- Carries the lifting rack on the side of a vertical ram.
- Datum: the rack's screw line is y = 0, its mid-length x = 0.
- Ram: square tube, 4 mm wall; the pad is welded to its flat side.
- Rack: 1,800 mm long and 24 mm square, back at y = 9, teeth toward −y. M6 screws every 125 mm, the first pair at x = ±62.5; 6 mm dowels at x = ±750.
- Pinion: tips reach y = −11. It overhangs the rack by 1 mm toward the ram, and a 9 mm end washer follows.
- The washer must clear the tube by at least 5 mm.
- Peak force along the rack: 6 kN.
- Quantity: 40 a year.

The pinion's end sets the height. One millimetre of overhang and a 9 mm washer lie between the rack's seat and the ram, so a 16 mm seat leaves 6 mm of air. The same 16 mm gives the M6 screws a sound thread, which a 4 mm wall would not.

The pad is S235 flat, 25 mm wide, welded on with stock to spare. It is stress relieved with the ram and then milled along its 1,800 mm. A rib from y = 9 to 15, 5 mm high, is the shoulder that the rack's back is pushed against, so the rack lies straight before it is screwed down. Fourteen screws clamp it and two dowels fix its place.

The pad's edge at y = −10 would pass only 1 mm from the pinion's tips. It is therefore cut back to y = −8 over a depth of 3 mm, which makes the gap 3 mm.

CAD program (build123d, mm):

```python
"""Z rack pad."""

from build123d import *

RACK_DOWEL = (6, 32)
RACK_L = {"X": 2000, "Y": 4000, "Z": 1800}
RACK_PITCH = 125
RACK_HOLE = 9
RACK_DOWELS = {"X": (875,), "Y": (125, 1875), "Z": (750,)}
PAD = 12
RACK_PAD = (10, 15)
REBATE = (8, 3)  # along a rack's seat, where the pinion overhangs it: its wall from the screws, and its depth
RACK_RIB = (RACK_HOLE, RACK_PAD[1])
RACK_REBATE = (-RACK_PAD[0], -REBATE[0])
SHOULDER = 5
Z_RACK_PAD = 16
DOWN = (Align.CENTER, Align.CENTER, Align.MAX)


def row(length, pitch):
    count = int((length - pitch / 2) // pitch) + 1
    return [(k - (count - 1) / 2) * pitch for k in range(count)]


def holes(d, spots, face=Location(), depth=None):
    """Holes from a face inward, or right through."""
    with Locations(*[face * Pos(*spot) for spot in spots]):
        if depth:
            Cylinder(d / 2, depth, align=DOWN, mode=Mode.SUBTRACT)
        else:
            Hole(d / 2)


def block(size, at, corner=0, mode=Mode.ADD):
    """A box that stands on a point, with its upright edges chamfered."""
    with BuildSketch(Plane(at)) as outline:
        Rectangle(*size[:2])
        if corner:
            chamfer(outline.vertices(), corner)
    extrude(outline.sketch, size[2], mode=mode)


def slab(x, y, z, mode=Mode.ADD):
    """A box between two values on each axis."""
    block((x[1] - x[0], y[1] - y[0], z[1] - z[0]), (sum(x) / 2, sum(y) / 2, z[0]), mode=mode)


def ribbed_pad(length, edges, rib, seat=PAD, rise=SHOULDER):
    """A seat along x between two edges, and the rib between two y that is its shoulder."""
    ends = (-length / 2, length / 2)
    slab(ends, edges, (0, seat))
    slab(ends, rib, (seat, seat + rise))


def rebate(length, edges, seat=PAD):
    """Takes the raw edge of a pad out of the pinion's way."""
    slab((-length / 2, length / 2), edges, (seat - REBATE[1], seat), Mode.SUBTRACT)


def rack_holes(axis, middle=0, y=0):
    return [(middle + x, y) for x in row(RACK_L[axis], RACK_PITCH)]


def rack_dowels(axis, middle=0, y=0):
    return [(middle + side * x, y) for x in RACK_DOWELS[axis] for side in (-1, 1)]


axis = "Z"
seat = Z_RACK_PAD

with BuildPart() as part:
    ribbed_pad(RACK_L[axis], (-RACK_PAD[0], RACK_PAD[1]), RACK_RIB, seat)
    rebate(RACK_L[axis], RACK_REBATE, seat)
    holes(6, rack_holes(axis))
    holes(RACK_DOWEL[0], rack_dowels(axis))

result = part.part
```
